- Closes one open end of a pleated filter pack and seals it to the fan's frame.
- The pack is polyester, 279 mm high and 16 mm deep. Its top and bottom legs lean inward toward the rear at about 80°. The strip is glued to the pleat ends, 127 mm from the filter's middle.
- The carrier's clip begins 132.2 mm from the middle; its lip reaches in to 130.3 mm, behind the strip.
- A sealing rib on the frame, 128 to 129.6 mm from the middle (130.2 to 132.6 mm near the corners), presses 1.6 mm into the rear edge.
- Damp air; discarded with the filter.
- 40,000 a year, plus spares.

The strip must be soft enough for a rib to sink in 1.6 mm, yet stand up between clip and pleats. Polyester felt does both, and it glues well to polyester pleats with hot melt.

It is 5 mm thick. From the pleat ends at 127 mm it reaches 132 mm, which leaves 0.2 mm to the clip, puts the rib fully on felt along the sides and 1.8 of its 2.4 mm near the corners, and gives the clip's lip 1.7 mm to hold.

The outline is plain so that a steel-rule die can blank it from the roll: 279 mm long at the front, 16 mm deep, with both ends leaning in at 82°. That covers the pack's outermost legs without leaving loose corners at the rear.

The model, in CadQuery:

```python
"""Filter strip."""

import math

import cadquery as cq

FILTER_H = 279
FILTER_T, STRIP_T = 16, 5

inset = FILTER_T / math.tan(math.radians(82))

result = (
    cq.Workplane("XY")
    .polyline(
        [
            (-FILTER_H / 2, 0),
            (FILTER_H / 2, 0),
            (FILTER_H / 2 - inset, FILTER_T),
            (-FILTER_H / 2 + inset, FILTER_T),
        ]
    )
    .close()
    .extrude(STRIP_T)
)
```
